In our servo's gear train this wheel receives the second-last and second-heaviest mesh. All heights count up from the top face of the output gear, which lies beneath it.

It is driven by a pinion of 10 teeth, module 0.3, shift +0.4, at 7.5 mm centre distance, with teeth from -0.05 to 2.35; the ratio is 4:1. It sits on another pinion whose upper end, from 0.25 to 2.35, is turned down to 5.2 mm over the tips (12 teeth, module 0.4, shift +0.45), and must drive it without slip. A bush flange lies above at 2.50.

On the far side, 9.8 mm from the wheel's axis, stands the output shaft, 6.8 mm across with an R0.5 fillet at height zero.

Expect 123 N at the teeth at stall, up to 280 rpm, and grease. Quantity: 5,000 a year.

Four times ten teeth gives 40, and a shift of -0.4 balances the pinion's on the 7.5 mm centre distance. The wheel is then 12.36 mm over the tips and passes the output shaft's fillet with about 0.15 mm.

I use the full height of the seat: 2.1 mm wide, 0.25 mm above the output gear and 0.15 mm below the bush flange. A narrower wheel would raise the flank pressure, which I already estimate at 2,170 MPa at stall. That is why it is 16MnCr5, case-hardened to 60 HRC like a pinion.

The torque is 123 N x 6 mm = 0.74 N m. A plain press on a 5.2 mm seat would have to hold that by friction, so the bore is broached to the lower pinion's tooth form, 0.02 mm tight on the tips, with a 4.2 mm pilot hole.

The blank is parted from bar, broached, hobbed and then hardened. It stays a flat disc with no hub.

The part in FreeCAD (millimetres):

```python
"""Third wheel, drawn upside down: z = 0 is its upper face, 2.35 above the output gear, and z runs down."""

import FreeCAD as App
import Part
from FreeCAD import Vector
from math import acos, cos, pi, radians, sin, tan


class Teeth:
    def __init__(self, module, count, shift, backlash):
        self.module = module
        self.count = count
        self.shift = shift
        self.backlash = backlash  # taken off the tooth; least at the output, where it counts most

    @property
    def pitch_d(self):
        return self.module * self.count

    @property
    def tip_d(self):
        return self.module * (self.count + 2 + 2 * self.shift)

    @property
    def root_d(self):
        return self.module * (self.count - 2.5 + 2 * self.shift)


WHEEL_3 = Teeth(0.3, 40, -0.4, 0.015)
PINION_3 = Teeth(0.4, 12, 0.45, 0.01)
PRESSURE_ANGLE = 20
STUB = {PINION_3: (5.2, 4.2)}
STUB_GRIP = 0.02
WHEEL_3_W = 2.1


def polar(radius, angle):
    return Vector(radius * cos(angle), radius * sin(angle), 0)


def half_tooth(teeth, radius):
    """Half the angle that an involute tooth spans at this radius."""
    involute = lambda a: tan(a) - a
    angle, pitch_r = radians(PRESSURE_ANGLE), teeth.pitch_d / 2
    base_r = pitch_r * cos(angle)
    thick = teeth.module * (pi / 2 + 2 * teeth.shift * tan(angle)) - teeth.backlash
    return thick / teeth.pitch_d + involute(angle) - involute(acos(min(base_r / radius, 1)))


def spline(points):
    curve = Part.BSplineCurve()
    curve.interpolate(points)
    return curve.toShape()


def gear_outline(teeth, tip_d=None, root_d=None):
    """Involute spur teeth, the first on +x."""
    root_r, tip_r = (root_d or teeth.root_d) / 2, (tip_d or teeth.tip_d) / 2
    foot_r = max(root_r, teeth.pitch_d / 2 * cos(radians(PRESSURE_ANGLE)))
    radii = [foot_r + (tip_r - foot_r) * k / 4 for k in range(5)]
    root_half = half_tooth(teeth, root_r)
    step, edges = 2 * pi / teeth.count, []
    for middle in (k * step for k in range(teeth.count)):
        rise, fall = ([polar(r, middle + side * half_tooth(teeth, r)) for r in radii] for side in (-1, 1))
        root = [polar(root_r, middle + turn) for turn in (root_half, step / 2, step - root_half)]
        if foot_r > root_r:
            edges.append(Part.LineSegment(polar(root_r, middle - root_half), rise[0]).toShape())
        edges.append(spline(rise))
        edges.append(Part.Arc(rise[-1], polar(tip_r, middle), fall[-1]).toShape())
        edges.append(spline(fall[::-1]))
        if foot_r > root_r:
            edges.append(Part.LineSegment(fall[0], root[0]).toShape())
        edges.append(Part.Arc(*root).toShape())
    return Part.Face(Part.Wire(edges))


def stub_bore(teeth):
    """The broached bore of a wheel: its pinion's stub teeth, tight on their tips."""
    stub_d, pilot_d = STUB[teeth]
    return gear_outline(teeth, stub_d - STUB_GRIP, pilot_d)


teeth = WHEEL_3
width = WHEEL_3_W
pinion_teeth = PINION_3

wheel = gear_outline(teeth).extrude(Vector(0, 0, width))
bore = stub_bore(pinion_teeth).extrude(Vector(0, 0, width))

result = wheel.cut(bore)
Part.show(result)
```
